- Task: pass the drive of a side brush from the motor's pinion to the brush's shaft, which lie on one axis.
- Datum: that axis, and the case's inner thrust face as height 0.
- Motor pinion: brass, 10 teeth, module 0.5, shift +0.3, from 3.7 to 7.7.
- Brush gear: nylon, 55 teeth, module 0.5, shift -0.3, from 0.2 to 3.2.
- Own axis: a fixed 2 mm steel pin, 16.25 mm away.
- Height free between case and lid: 0 to 7.4.
- Overall ratio wanted: about 30 to 1.
- Peak torque at the brush 0.12 N m, brush speed 150 rpm.
- Greased and closed; 200,000 pieces a year.

Both meshes share one centre distance, so both stages can be 10 to 55: 5.5 × 5.5 = 30.25. The part is a 55-tooth wheel in one piece with a 10-tooth pinion, which leaves no joint to slip.

Acetal suits both partners, brass above and nylon below. At peak the small teeth carry 0.12/0.01375 = 8.7 N. Over 3 mm of face, with a form factor of 0.3, that is about 19 MPa. Their shift of +0.3 thickens the roots.

The wheel is 3 mm thick and the pinion 4 mm long, so the wheel passes 1 mm above the brush's gear. Between hub and rim the wheel is thinned to 1.2 mm from both sides, to cool evenly and stay flat. The bore is 2.2 mm and turns on the pin.

The model, in FreeCAD:

```python
"""Side gear, drawn on its own axis and upside down: z = 0 is the wheel's free face, which in the case lies 7.2 above the thrust face, with the pinion pointing down."""

import math
import FreeCAD as App
import Part
from FreeCAD import Vector

PIN = 2
PRESSURE_ANGLE, SHIFT, BACKLASH = 20, 0.3, 0.08
SIDE_STAGES = [(0.5, 10, 55), (0.5, 10, 55)]


def polar(radius, angle):
    return Vector(radius * math.cos(math.radians(angle)), radius * math.sin(math.radians(angle)), 0)


def teeth(module, count, shift, gap_behind=False):
    """Involute outline with a tooth on +x, or with a gap on -x."""
    alpha = math.radians(PRESSURE_ANGLE)
    involute = lambda a: math.tan(a) - a
    pitch = module * count / 2
    base, tip, root = pitch * math.cos(alpha), pitch + module * (1 + shift), pitch - module * (1.25 - shift)
    half = lambda r: math.degrees((math.pi / 2 + 2 * shift * math.tan(alpha) - BACKLASH) / count + involute(alpha) - involute(math.acos(min(base / r, 1))))
    foot, step, edges = max(base, root), 360 / count, []
    foot = root if foot - root < 0.05 else foot
    for k in range(count):
        middle = k * step + (180 + step / 2 if gap_behind else 0)
        at = lambda r, way: polar(r, middle + way * half(r))
        if foot > root:
            edges.append(Part.LineSegment(at(root, -1), at(foot, -1)).toShape())
        edges.append(Part.Arc(at(foot, -1), at((foot + tip) / 2, -1), at(tip, -1)).toShape())
        edges.append(Part.LineSegment(at(tip, -1), at(tip, 1)).toShape())
        edges.append(Part.Arc(at(tip, 1), at((foot + tip) / 2, 1), at(foot, 1)).toShape())
        if foot > root:
            edges.append(Part.LineSegment(at(foot, 1), at(root, 1)).toShape())
        edges.append(Part.LineSegment(at(root, 1), polar(root, middle + step - half(root))).toShape())
    return Part.Face(Part.Wire(edges))


def gear_web(gear, module, count, hub_r, low, high):
    """Thins a wheel between hub and rim from both sides."""
    rim = module * (count / 2 - 1.55) - 1.2
    if rim - hub_r > 1.5:
        for z in (low, high - 0.9):
            ring = Part.makeCylinder(rim, 0.9, Vector(0, 0, z)).cut(Part.makeCylinder(hub_r, 0.9, Vector(0, 0, z)))
            gear = gear.cut(ring)
    return gear


def stepped_gear(driven, driving, face, length):
    """The wheel of one stage in one piece with the pinion of the next."""
    wheel = teeth(driven[0], driven[2], -SHIFT, True).extrude(Vector(0, 0, face))
    pinion = teeth(driving[0], driving[1], SHIFT).extrude(Vector(0, 0, length - face))
    gear = wheel.fuse(pinion.translated(Vector(0, 0, face))).removeSplitter()
    gear = gear_web(gear, driven[0], driven[2], driving[0] * (driving[1] / 2 + 1.3) + 0.3, 0, face)
    return gear.cut(Part.makeCylinder((PIN + 0.2) / 2, length))


SIDE_FACE, SIDE_GEAR_Z = 3, (2.4, 9.4)

result = stepped_gear(*SIDE_STAGES, SIDE_FACE, SIDE_GEAR_Z[1] - SIDE_GEAR_Z[0])
Part.show(result)
```
